- Lower jaw of a grip that keeps a pull on a motor's power cable away from its contacts.
- Datum: the motor frame's top face and rear edge; distances forward from that edge.
- Cable here: four wires under a braid, 3.1 mm high when lightly drawn together, middle 3.8 mm above the face.
- Upper jaw, in a screwed cover: a channel 3.7 mm wide with its roof at 5.6 mm. Two ribs, 1 mm wide, come down to 5.2 mm, at 0 and 2.0 mm from the edge.
- Frame: a hole 1.6 mm across and 1.8 mm deep, 1.7 mm from the edge, in line with the cable.
- The cover's screws press the jaws together; the cable may be tugged rearward.
- 12,000 a year, warm motor.

The cable has to be squeezed between two jaws without cutting its insulation, so this jaw is a small plastic block with rounded ribs. Glass-filled PBT holds its shape under steady pressure.

The block is 3.6 mm wide, to slip into the 3.7 mm channel, and 3 mm long, of which 0.5 mm overhangs the frame's edge. Its bed is 2.0 mm high. Two ribs, 0.4 mm high, stand opposite the upper pair and leave 2.8 mm between them, so the 3.1 mm bundle is squeezed by a tenth.

A peg of 1.5 mm, 1.5 mm long, enters the frame's hole and passes a tug on the cable straight into steel. It stands 0.7 mm forward of the block's middle. At the middle, its hole would leave only 0.2 mm of metal to the frame's edge; here it leaves 0.9 mm.

The peg doesn't hold the block down. The closed cover does, so it needs no screw.

The part in build123d (millimetres):

```python
"""Power saddle.

X points forward from the block's middle, which lies 1.0 mm forward of the frame's rear edge; Z = 0 is the frame's top face.
GRIP_Z and SADDLE_PEG_Z are counted from the motor's mounting face, 37 mm forward of that edge.
"""

from build123d import *

LEAD_IN = 0.3
BRAID_NECK_D = 3.6
BRAID_NECK_H = 3.8
GRIP_Z, GRIP_LENGTH, GRIP_RIB_W, GRIP_GAP = -36, 3, 1, 2.8
SADDLE_PEG_Z = -35.3
SADDLE_PEG_D = 1.5
SADDLE_PEG_H = 1.5
ON_BASE = (Align.CENTER, Align.CENTER, Align.MIN)
ON_TOP = (Align.CENTER, Align.CENTER, Align.MAX)
GRIP_RIBS = [(way * (GRIP_LENGTH - GRIP_RIB_W) / 2, 0) for way in (-1, 1)]
GRIP_RIB_H = (BRAID_NECK_D - GRIP_GAP) / 2

# The lower jaw of the power lead's clamp; its peg passes a pull on the lead to the frame
bed = BRAID_NECK_H - BRAID_NECK_D / 2
with BuildPart() as saddle:
    Box(GRIP_LENGTH, BRAID_NECK_D, bed, align=ON_BASE)
    with Locations((0, 0, bed)), Locations(*GRIP_RIBS):
        Box(GRIP_RIB_W, BRAID_NECK_D, GRIP_RIB_H, align=ON_BASE)
    fillet(saddle.edges().group_by(Axis.Z)[-1], GRIP_RIB_H / 2)
    with Locations((SADDLE_PEG_Z - GRIP_Z, 0)):
        Cylinder(SADDLE_PEG_D / 2, SADDLE_PEG_H, align=ON_TOP)
    chamfer(saddle.edges().group_by(Axis.Z)[0], LEAD_IN)

result = saddle.part
```
